The part joins the blades of a small radial fan wheel to its motor. The motor is of the external-rotor type: its rotor is 92 across and has a flange with four M4 threads on a 51.5 radius.

There are 36 blades, each weighing about 5.5 g, evenly spaced on a 73 radius and leaning 20 degrees from the radial line. Each ends in a tab 4 wide and 0.8 thick, which passes through this part and is staked over. The far ends of the blades sit in a separate ring.

The wheel runs at 2,100 rpm in outside air that can be damp. The casing leaves room for 164 across. 2,000 a year.

At 2,100 rpm a blade pulls outward with 0.0055 × 0.073 × 220² = 19 N, half of it on this disc. That is little, so 1 mm of sheet is enough, and its thinness lets the tabs be staked with a light blow. Galvanised DX51D stands the damp air without painting, which would upset the balance.

The disc is 160 across, which leaves about 5 of metal outside the slots. The slots are 4.2 by 1.0, 0.2 larger than the tabs each way, so that all 36 blades go in together. The bore of 92.2 centres the disc on the rotor, and the four 4.5 holes only clamp it.

Laser cutting makes slots, holes and outline in one pass. A punching tool with 36 slots would be hard to pay off at this volume.

CAD program (CadQuery, mm):

```python
"""Wheel disc. The finished wheel is balanced on the motor's rotor."""

import cadquery as cq

CLEAR = {3: 3.4, 4: 4.5, 5: 5.5, 6: 6.6, 8: 9}
WHEEL_D = 160
WHEEL_T = 1
WHEEL_SCREW_R = 51.5
BLADES = 36
BLADE_T = 0.8
BLADE_R = 73
BLADE_LEAN = 20
TAB_W = 4
FAN_ROTOR_D = 92

bore = FAN_ROTOR_D + 0.2

profile = (
    cq.Sketch()
    .circle(WHEEL_D / 2)
    .circle(bore / 2, mode="s")
    .parray(BLADE_R, 0, 360, BLADES)
    .rect(TAB_W + 0.2, BLADE_T + 0.2, angle=BLADE_LEAN, mode="s")
    .reset()
    .parray(WHEEL_SCREW_R, 0, 360, 4)
    .circle(CLEAR[4] / 2, mode="s")
    .reset()
)

plate = cq.Workplane("XY").placeSketch(profile).extrude(WHEEL_T)

result = plate
```
